Carpet threads and hair wind themselves round the fixed axle of a robot's drive wheel, and this part has to keep them from the bearing while it also sets the bearing's distance. It sits on the 17 mm axle between the face of the suspension arm, which is the datum, and the bearing's inner ring, 22.8 mm across, 9 mm away; the turning hub cover begins 6 mm from the arm, with a 29 mm bore in a boss of 45 mm diameter. The axle nut clamps arm, part and inner ring together with about 10 kN, the wheel turns at up to 140 rpm, and 2,000 are wanted each year.

Spacer and shield can be one turned piece, because both are round and sit on the same axle. I take 6061 bar: it does not rust on a wet floor and cuts fast.

The sleeve is 9 mm long and 22 mm across where it meets the bearing, so it presses on the bearing's inner ring only. Its own bore is 17.1 mm and slides over the axle. The clamped area is 150 mm², so 10 kN gives 66 MPa, well inside what 6061-T6 carries.

At the arm's end a flange 44 mm across and 5.5 mm thick stands in front of the cover's boss. It hides the gap round the axle and leaves 0.5 mm to the turning face, so nothing rubs. It also spreads the clamping force on the arm. A flange 3 mm thick would leave a 3 mm slot: carpet threads and hair pass that easily, and wind round the sleeve up to the bearing.

A hair is finer than 0.5 mm too, and some will still slip in. In the hub cover's 29 mm bore a plain sleeve would leave them 3.5 mm all round. So from the flange to 1 mm before the bearing the sleeve is 28 mm across, which leaves 0.5 mm. Winding pulls a hair toward the axle, not along it, so it tightens round this step in front of the bore and stays short of the bearing.

The piece is bored and parted from the bar, then faced on its back.

CAD program (CadQuery, mm):

```python
"""Thread guard. Spaces the inner bearing from the arm, and covers the gap round the axle."""

import cadquery as cq

TRACK = 380
BEARING_BORE = 17
BEARING_Z = (-21, 12)
AXLE_COLLAR_D = 22
GUARD_D, GUARD_T = 44, 5.5  # 0.5 mm short of the hub cover's boss
STEP_D, STEP_GAP = 28, 1  # nearly fills the hub cover's 29 mm bore, and ends this far from the bearing
ARM_X = 148
ARM_T = 24
ARM_FACE_Z = ARM_X + ARM_T / 2 - TRACK / 2
GUARD_L, GUARD_BORE = BEARING_Z[0] - ARM_FACE_Z, BEARING_BORE + 0.1

guard = (
    cq.Workplane("XY")
    .circle(GUARD_D / 2)
    .extrude(GUARD_T)
    .faces(">Z")
    .workplane()
    .circle(STEP_D / 2)
    .extrude(GUARD_L - STEP_GAP - GUARD_T)
    .faces(">Z")
    .workplane()
    .circle(AXLE_COLLAR_D / 2)
    .extrude(STEP_GAP)
    .faces(">Z")
    .workplane()
    .hole(GUARD_BORE)
)

result = guard
```
